The operator of a cold laminator cranks the lower roller by this wheel, with one hand and for long spells.

- Datum: the inner face of the steel hub, with distances running outward along the shaft.
- Hub: 36 mm outside, from 0 to 32 mm, knurled; it is keyed to the shaft and clamped on its end faces.
- Crank grip: turns on a screw in a knurled steel bush, 14 mm outside, from 26 to 50 mm, its axis 60 mm from the shaft's. The screw's shoulder clamps on the bush's outer end.
- Behind: a flat sheet-metal cover, 5.5 mm inward of the datum. Fingers round the rim must clear it.
- Loads: 12 N·m of torque, and 200 N in any direction on the grip, which reaches 85 mm beyond the bush.
- Indoors, handled all day, wiped clean.
- 1,200 a year.

Both steel inserts can be moulded in, so at 1,200 a year the wheel is one phenolic pressing with nothing to assemble or paint.

It is 140 mm across, which puts the bush just inside the edge, in a 26 mm lug that leaves 6 mm of plastic round it. The rim is an oval, 14 x 20 mm. A web about 6 mm thick slopes outward from a 52 mm boss, so the back of the rim stands 33 mm off the cover and leaves room for fingers.

The plastic stops 3 mm short of each end of the hub and 2 mm short of each end of the bush. The mould holds the inserts by these bare ends, and the clamping forces then go through steel. The mould parts on the middle of the rim, with tapered lug and boss on both sides. On the side toward the hub, a lug tapered both ways would narrow again over the last 4.4 mm from the middle of the rim down to the web's outer face, an undercut of 0.2 mm that locks the outer half of the mould in brittle plastic. The lug's outer 3 degree taper therefore runs on down to the web on that side, where the lug's radius becomes 13.2 mm.

The web under a 200 N pull at the grip's far end still needs a test.

CAD program (CadQuery, mm):

```python
"""Handwheel."""

import cadquery as cq

wheel_d = 140
rim_w = 14
rim_h = 20
wheel_h = 48
crank_r = 60
hub_d = 36
hub_l = 32
hub_bare = 3
boss_d = 52
web_z = 16
web_t = 7
bush_d = 14
lug_d = 26
root_d = 26.6  # of the lug toward the hub, where its outer taper ends inside the web
root_h = 5.7  # from there up to the middle of the rim
draft, blend = 1, 2  # of the mouldings, in degrees and mm

rim_r, rim_z, boss_r = (wheel_d - rim_w) / 2, wheel_h - rim_h / 2, boss_d / 2

section = (
    cq.Sketch()
    .polygon([
        (hub_d / 2, hub_bare),
        (boss_r - 1, hub_bare),
        (boss_r, web_z),
        (rim_r, rim_z - web_t / 2),
        (rim_r, rim_z + web_t / 2),
        (boss_r, web_z + web_t),
        (boss_r - 1, hub_l - hub_bare),
        (hub_d / 2, hub_l - hub_bare),
        (hub_d / 2, hub_bare),
    ])
    .push([(rim_r, rim_z)])
    .ellipse(rim_w / 2, rim_h / 2, 0)
    .reset()
    .vertices(cq.selectors.BoxSelector((boss_r - 2, 0, -1), (boss_r + 1, wheel_h, 1)))
    .fillet(blend)
    .reset()
)
wheel = cq.Workplane("XZ").placeSketch(section).revolve(360, (0, 0, 0), (0, 1, 0))

lug = (
    cq.Workplane("XY", origin=(crank_r, 0, rim_z))
    .circle(lug_d / 2)
    .extrude(rim_h / 2, both=True, taper=3 * draft)
)
# inside the rim, the lug's outer taper runs on down into the web, so that the mould opens
root = cq.Workplane("XY").circle(crank_r).extrude(wheel_h).intersect(
    cq.Solid.makeCone(root_d / 2, lug_d / 2, root_h, cq.Vector(crank_r, 0, rim_z - root_h))
)
bush = cq.Workplane("XY", origin=(crank_r, 0, 0)).circle(bush_d / 2).extrude(wheel_h + 1)

result = wheel.union(lug).union(root).cut(bush)
```
